On a drone's port beam, this part holds the servo that tilts a motor. 100 a year, outdoors.

Datum: the tilt axis; x outboard, y aft, z up. Servo case: x -18.6 to 18.1, y -10.1 to 30.3, z ±10. Its ears bear at x 8.1, with screws at y -14.65 and 34.85, z ±5; a 10 x 4 mm plug enters its aft end. A bush on the axis goes in from the servo's side: 8 mm body, 12 mm hexagon head, body's end at x -24.2.

The motor's cradle swings round all this: cheeks inside x ±25.5, seat 27.5 mm from the axis, 22 mm in radius, with an 11 x 5 mm air slot lying crosswise 16 mm aft of its middle. Stop it at 10.5° aft against 3.2 N m. Thrust is 39 N.

The beam is a 22 mm square tube, centred at z 4, mitred from y 39 (top) to 61 (bottom), with M3 threads on top (y 46, 60) and sides (y 53, z 7). The nacelle starts at y 67. A strap 11 mm wide and 2 mm thick lies on this part and the nacelle at z 18, from y 38 aft, under the top screws' heads. A 9 mm motor lead enters the beam from below.

Stress hardly matters: 39 N at 30 mm puts about 1 MPa into the walls behind the servo. The shape is the problem, with a servo pocket, a square socket and slanting lead passages in one small body. Sintered PA12 makes that without tools.

The pocket has 0.25 mm round the case's sides and walls of 2.75 mm. Windows in front and below lighten it. The ears' screws cut into 2.4 mm pilot holes.

Inboard, a 16 mm boss leaves 3.9 mm of nylon round the bush's body. The hexagon sits in a matching recess, so the bush can't turn.

A lug 12 mm wide meets the cradle's rim at 10.5°. Stall torque gives 3.2 / 0.020 = 160 N there, under 4 MPa of bearing pressure on the rim outside the motor's air slot.

Aft, a 22.2 mm square socket takes the beam, with two screws on top and one on each side. It ends along the beam's mitre, so the leads bear on nylon. Two 11.5 mm passages lead in, one from below for the motor, one from the servo.

The part in CadQuery (millimetres):

```python
"""Port tilt cage."""

import math
import cadquery as cq

FIT = 0.1  # glue line or sliding play, a side
LEAD_IN = 0.6  # chamfer on what is pushed together
M3_CLEAR = 3.4
TILT_SERVO = (40.4, 20, 54.5, 49.5, 10, 3.4, 10, 26.7, 10.1, 13, 1.6, 5.9, 3.8, 3)  # the standard servo case
TILT_Y, TILT_Z, TILT_RANGE = -125, 153, (-8, 95)
ARM_FRONT, ARM_W, ARM_Z, ARM_R = -58, 30, (143, 171), 6
BEAM = 22
BEAM_Y = (-75, -7)
BEAM_Z = 157
BEAM_MITRE = 45
STRAP_SCREWS, SIDE_SCREWS, SIDE_SCREW_Z = (-79, -65, -51, -37), (-72, -42), 160
CRADLE_T = 2.5
CRADLE_HALF = 28
CRADLE_TOP = 30
TILT_EAR_X, CAGE_HALF, CAGE_SIDE, CAGE_NOSE, CAGE_BACK = 8.1, 13, -23, -19.5, 38
TILT_STOP, STOP_W, STOP_Y = TILT_RANGE[0] - 2.5, 12, (17, 27)  # the cradle's rim meets the cage here, before the blades can meet the wing
IDLER_W = 4
IDLER_FLANGE = (9.5, 0.9)
BUSH_NOSE, BUSH_BODY, BUSH_HEAD, IDLER_BOSS = (4.6, 0.7), (8, 4), (12, 1.3), 16  # the idler bush's steps, across and long, and its boss


def block(x, y, z):
    """A box by its spans."""
    return cq.Workplane(origin=(x[0], y[0], z[0])).box(x[1] - x[0], y[1] - y[0], z[1] - z[0], centered=False)


def rod(start, way, d, length):
    """A cylinder from its start, along its way."""
    return cq.Workplane(cq.Plane(start, normal=way)).circle(d / 2).extrude(length)


def about(middle, size):
    return (middle - size / 2, middle + size / 2)


def rounded_wire(y, x0, x1, z0, z1, r):
    corners = cq.Wire.makePolygon([cq.Vector(x0, y, z0), cq.Vector(x1, y, z0), cq.Vector(x1, y, z1), cq.Vector(x0, y, z1)], close=True)
    return corners.fillet2D(r, corners.Vertices())


IDLER_X = -CRADLE_HALF - IDLER_FLANGE[1]  # the bearing's outer face


def make_beam_seat(seam):
    """Ends against the beam's mitre, so that the leads bear on nylon."""
    side, middle = BEAM + 2 * FIT, BEAM_Z - TILT_Z
    bottom, top = about(middle, side)
    mitre = math.radians(BEAM_MITRE)

    def end(z):
        return BEAM_Y[0] - TILT_Y - 3 * FIT / math.cos(mitre) - (z - middle) * math.tan(mitre)

    seat = (
        cq.Workplane("YZ")
        .polyline([(end(bottom), bottom), (seam - LEAD_IN, bottom), (seam - LEAD_IN, top), (end(top), top)])
        .close()
        .extrude(side / 2, both=True)
    )
    mouth = side + 2 * (LEAD_IN + FIT)
    lead_in = (
        cq.Workplane("XZ", origin=(0, seam + FIT, middle))
        .rect(mouth, mouth)
        .workplane(offset=LEAD_IN + FIT)
        .rect(side, side)
        .loft(ruled=True)
    )
    return seat.union(lead_in)


def make_port_tilt_cage():
    """From the tilt axis."""
    length, width, _, along, abreast = TILT_SERVO[:5]
    front, floor = -TILT_SERVO[8] - 0.3, TILT_EAR_X - TILT_SERVO[7] - 0.3
    seam, low, high = ARM_FRONT - TILT_Y - 2 * FIT, ARM_Z[0] - TILT_Z, ARM_Z[1] - TILT_Z
    inside = width / 2 + 0.25
    boss = IDLER_X + IDLER_W + BUSH_NOSE[1]

    cage = block((CAGE_SIDE, TILT_EAR_X), (-CAGE_HALF, CAGE_BACK), (-CAGE_HALF, CAGE_HALF)).edges("|Y and <X").fillet(3)
    for xs, nose in (((3, TILT_EAR_X), CAGE_NOSE), ((-10, -6.5), -16)):  # ribs round the servo's nose
        cage = cage.union(block(xs, (nose, -nose), (-CAGE_HALF, CAGE_HALF)).edges("|X").fillet(3))
    ramp = (
        cq.Workplane("YZ", origin=(-ARM_W / 2 + 2, 0, 0))
        .polyline([(20, CAGE_HALF), (CAGE_BACK, CAGE_HALF), (CAGE_BACK, high), (30, high)])  # ramp up to the strap
        .close()
        .extrude(TILT_EAR_X + ARM_W / 2 - 2)
    )
    cage = cage.union(ramp)
    stop = block(about(0, STOP_W), STOP_Y, (CAGE_HALF + 2, CRADLE_TOP - CRADLE_T))  # the aft stop, under the motor's seat
    cage = cage.union(stop.rotate((0, 0, 0), (1, 0, 0), TILT_STOP))
    strap = cq.Solid.makeLoft(
        [
            rounded_wire(CAGE_BACK, CAGE_SIDE, ARM_W / 2, -CAGE_HALF, high, ARM_R),
            rounded_wire(CAGE_BACK + 9, -ARM_W / 2, ARM_W / 2, low, high, ARM_R),
            rounded_wire(seam, -ARM_W / 2, ARM_W / 2, low, high, ARM_R),
        ],
        True,
    )
    cage = cage.union(cq.Workplane(obj=strap))
    cage = cage.union(rod((CAGE_SIDE, 0, 0), (-1, 0, 0), IDLER_BOSS, CAGE_SIDE - boss))

    cage = cage.cut(block((floor, 20), (front, front + length + 0.6), (-inside, inside)))
    for xs in ((floor, -10), (-6.5, 3)):  # windows, front and below
        cage = cage.cut(block(xs, (-CAGE_HALF - 1, 22), (-CAGE_HALF - 1, inside)))

    ears = cq.Workplane("YZ", origin=(TILT_EAR_X, length / 2 - TILT_SERVO[8], 0)).rarray(along, abreast, 2, 2)
    cage = cage.union(ears.circle(6 / 2).extrude(-7.5))
    cage = cage.cut(ears.circle(2.4 / 2).extrude(-8))

    # the idler bush goes in from the servo's side, and its hexagon can't turn
    shoulder = boss + BUSH_BODY[1]
    hexagon = (
        cq.Workplane(cq.Plane((shoulder, 0, 0), xDir=(0, 0, 1), normal=(1, 0, 0)))
        .polygon(6, (BUSH_HEAD[0] + 2 * FIT) / math.cos(math.pi / 6))
        .extrude(BUSH_HEAD[1] + 1)
    )
    r, depth = BUSH_BODY[0] / 2 + FIT, BUSH_BODY[1] + 1
    bore = (
        cq.Workplane("XY", origin=(shoulder, 0, 0))
        .polyline([(FIT, 0), (FIT, r + LEAD_IN + FIT), (-LEAD_IN, r), (-depth, r), (-depth, 0)])
        .close()
        .revolve(360, (0, 0, 0), (1, 0, 0))
    )
    cage = cage.cut(hexagon).cut(bore)

    cage = cage.cut(make_beam_seat(seam))
    # clearance holes for the beam's screws ahead of the seam
    for y in STRAP_SCREWS:
        if y < ARM_FRONT:
            cage = cage.cut(rod((0, y - TILT_Y, high + 1), (0, 0, -1), M3_CLEAR, 8))
    for y in SIDE_SCREWS:
        if y < ARM_FRONT:
            for s in (1, -1):
                cage = cage.cut(rod((s * (ARM_W / 2 + 1), y - TILT_Y, SIDE_SCREW_Z - TILT_Z), (-s, 0, 0), M3_CLEAR, 8))

    cage = cage.cut(rod((0, 22, -22.5), (0, 10, 7), 11.5, 46))  # the motor lead comes in from below
    cage = cage.cut(rod((-11, 31, 0), (14, 23, 4), 11.5, 28))  # the servo's lead, with room for its plug
    return cage.cut(block((floor + 1, TILT_EAR_X), (front + length, front + length + 5), about(0, 4.4)))  # the plug slides in here with the servo


result = make_port_tilt_cage()
```
